Datum: socket axis at the rear face of a car charger's 2.2 mm case wall; Z toward the plug, Y up the slanted wall, mm.
- Job: backs up the socket's seven contacts through an opening about 44 × 47, and carries the plug lock's motor.
- Contacts: shoulders at Z 3.2, with foam behind them that must be pressed from 1.5 to 1. Five are 9 across with 6 mm tails: (0, 0), (±16, 0), (±8, -13.9). Two are 5.5 with 3.7 tails: (±8, 11.2).
- Plugging in pushes 100 N in all.
- Screws, 2.9, into the socket: (±29, -18), (±29, 23).
- Motor behind: 3 mm shaft at (-18, 31.5), M1.6 screws 4.5 either side. The wall has an opening of about 15 × 8 there, which takes the screws' heads.
- Room: the case's floor meets the wall at about Y -27.
- Temperature probes, 3 × 10, at (±12, -7), between live contacts.
- Leads along Y to hold: 2.2 thick at (±26, 3), 2.5 at (17, 30), 2.6 at (0, 30).
- 100,000 a year.

This is a pressure plate that sits among mains contacts, so it must be stiff, heat-resistant and insulating: glass-filled PA6, moulded.

The plate is 2.7 mm thick and lies flat on the case wall. Seven collars rise 2.2 mm through the opening and press the foam to 1 mm against each contact's shoulder. They are 9.2 mm across for the large contacts and 6.9 mm for the small, with 0.15 mm a side round the tails.

Plugging in pushes the plate off the wall, so it hangs on the screws, 58 mm apart. Counting only the plate behind the opening, less the earth contact's hole, 100 N in the middle gives 100 · 58 / 4 over 40.7 · 2.7² / 6, or 29 MPa, which this material carries easily.

The probes sit in 3.1 mm holes midway between neighbouring live contacts, about 1.9 mm from the collars. The motor is screwed to the back through two 1.8 mm holes.

Four forks on the back hold the leads. They open in the mould's line of draw, and nibs of 0.2 mm a side keep the leads in. Under a closed root, though, the nibs would also trap the steel that shapes the seats: pulling it out would bend each 1.4 mm prong by 0.2 over about 2 mm, a strain of 1.5 · 1.4 · 0.2 / 2², or 10%, and this material breaks at about 3%. So each fork has a window through its root and the plate, as wide as its seat and 1.6 mm long there, with sides that lean out 3° toward the plate's front. Through it the mould's front half shapes the seat without slides, and shuts cleanly on the back half. The leads lie between nibs and plate, with up to 1.9 mm of play.

The model, in FreeCAD:

```python
"""Retainer. Z = 0 is the plate's back, 2.7 mm behind the case wall's rear face, on which the plate's front lies."""

from math import radians, sqrt, tan

import FreeCAD as App
import Part
from FreeCAD import Vector

RIB_DRAFT = 0.6
SHUT_OFF = 3  # lean of faces that the mould's halves shut on
SCREW_HOLE = 3.2
SHELL = 2.2
PROBE_D = 3
SOCKET_PROBES = [(-12, -7), (12, -7)]
FORK_T, FORK_H, PRONG, PRONG_TIP, NIB = 1.5, 3, 1.4, 1, 0.2
RETAINER_FORKS = {"left fork": (-26, 3, 2.2), "right fork": (26, 3, 2.2), "branch fork": (17, 30, 2.5), "pilot fork": (0, 30, 2.6)}  # X, Y, seat
POWER_CONTACTS = [(-16, 0), (16, 0), (8, -13.9), (-8, -13.9)]  # N, L1, L2, L3, looking into the socket-outlet; PE is in the middle
SIGNAL_CONTACTS = [(-8, 11.2), (8, 11.2)]  # CP, PP
SLEEVE_L, STAGGER = 24, 2.5  # earth makes first and breaks last; the pilots make last and break first
POWER_SLEEVE = dict(tube=13.8, pin=6, length=SLEEVE_L, body=9, fingers=8, bore=5.8, tail=6, seal=5, barrel=5.4, crimp=3.6, crimp_l=8, slit=1)
EARTH_SLEEVE = dict(POWER_SLEEVE, length=SLEEVE_L + STAGGER)
SIGNAL_SLEEVE = dict(tube=9.3, pin=3, length=SLEEVE_L - STAGGER, body=5.5, fingers=5, bore=2.8, tail=3.7, seal=3, barrel=2, crimp=0.8, crimp_l=4, slit=1.5)
FLANGE, FLANGE_R = [(14, -30), (35.5, -23), (35.5, 31), (26, 40)], 4
SOCKET_SCREWS = [(x, y) for x in (-29, 29) for y in (-18, 23)]
RETAINER_T = 2.7
RETAINER_FOOT = 24.5
LEVER_L = 18
MOTOR_Y = 31.5
MOTOR_SCREW_PITCH = 9
MOTOR = (-LEVER_L, MOTOR_Y)
MOTOR_SCREWS = [(-LEVER_L + side * MOTOR_SCREW_PITCH / 2, MOTOR_Y) for side in (-1, 1)]


def slope(angle):
    return tan(radians(angle))


def both_sides(half):
    return [*half, *((-x, *rest) for x, *rest in reversed(half))]


def post(d, z0, z1, draft=RIB_DRAFT):
    """A round boss, d across at z0, that narrows toward z1."""
    h = abs(z1 - z0)
    return Part.makeCone(d / 2, d / 2 - h * slope(draft), h, Vector(0, 0, z0), Vector(0, 0, z1 - z0))


def rib(w, h, z0, z1, draft=RIB_DRAFT):
    """A rib, w by h at z0, that narrows toward z1."""
    inset = abs(z1 - z0) * slope(draft)
    ends = []
    for z, dx, dy in ((z0, w / 2, h / 2), (z1, w / 2 - inset, h / 2 - inset)):
        corners = [Vector(-dx, -dy, z), Vector(dx, -dy, z), Vector(dx, dy, z), Vector(-dx, dy, z)]
        ends.append(Part.makePolygon(corners + corners[:1]))
    return Part.makeLoft(ends, True, True)


def fork(d, height):
    """A wire fork whose seat lies along Y, so far under its root; the sleeved lead is pressed in past two nibs."""
    tip = -d / 2 - PRONG_TIP
    body = rib(d + 2 * PRONG, FORK_T, tip, height, draft=-RIB_DRAFT)
    throat = d / 2 - NIB
    seat_z = -sqrt((d / 2) ** 2 - throat**2)  # where the throat runs into the round seat
    points = [Vector(x, -FORK_T, z) for x, z in both_sides([(d / 2 + NIB, tip), (throat, -d / 2), (throat, seat_z)])]
    mouth = Part.makePolygon(points[3:] + points[:3])
    seat = Part.Arc(points[2], Vector(0, -FORK_T, d / 2), points[3]).toShape()
    opening = Part.Face(Part.Wire(mouth.Edges + [seat]))
    return body.cut(opening.extrude(Vector(0, 2 * FORK_T, 0)))


def fork_window(d, height):
    """A window up from the middle of a fork's seat, through which the mould's front half shapes the seat above the nibs."""
    x, y, grow = d / 2, FORK_T / 2 + 0.05, height * slope(SHUT_OFF)
    window = Part.makeWedge(-x, 0, -y, -y - grow, -x - grow, x, height, y, y + grow, x + grow)  # widens along Y
    return window.rotated(Vector(0, 0, 0), Vector(1, 0, 0), 90)


def flange(z, thickness):
    corners = [Vector(x, y, z) for x, y in both_sides(FLANGE)]
    plate = Part.Face(Part.makePolygon(corners + corners[:1])).extrude(Vector(0, 0, thickness))
    upright = [e for e in plate.Edges if e.BoundBox.ZLength > thickness / 2]
    return plate.makeFillet(FLANGE_R, upright)


def hole(x, y, r):
    return Part.makeCylinder(r, RETAINER_T + SHELL + 2, Vector(x, y, -1))


CONTACTS = (([(0, 0)], EARTH_SLEEVE), (POWER_CONTACTS, POWER_SLEEVE), (SIGNAL_CONTACTS, SIGNAL_SLEEVE))

retainer = flange(0, RETAINER_T)
retainer = retainer.cut(Part.makeBox(80, 10, RETAINER_T + 2, Vector(-40, -RETAINER_FOOT - 10, -1)))

posts, holes = [], []
for places, sleeve in CONTACTS:
    for x, y in places:
        posts.append(post(sleeve["tail"] + 3.2, RETAINER_T, RETAINER_T + SHELL).translated(Vector(x, y, 0)))
        holes.append(hole(x, y, sleeve["tail"] / 2 + 0.15))
for places, d in ((SOCKET_SCREWS, SCREW_HOLE), (MOTOR_SCREWS, 1.8), ([MOTOR], 4.2), (SOCKET_PROBES, PROBE_D + 0.1)):
    for x, y in places:
        holes.append(hole(x, y, d / 2))
retainer = retainer.fuse(posts).cut(holes)

forks = [fork(d, FORK_H).translated(Vector(x, y, -FORK_H)) for x, y, d in RETAINER_FORKS.values()]
windows = [fork_window(d, FORK_H + RETAINER_T + 1).translated(Vector(x, y, -FORK_H)) for x, y, d in RETAINER_FORKS.values()]
retainer = retainer.fuse(forks).cut(windows).removeSplitter()

result = retainer
Part.show(result)
```
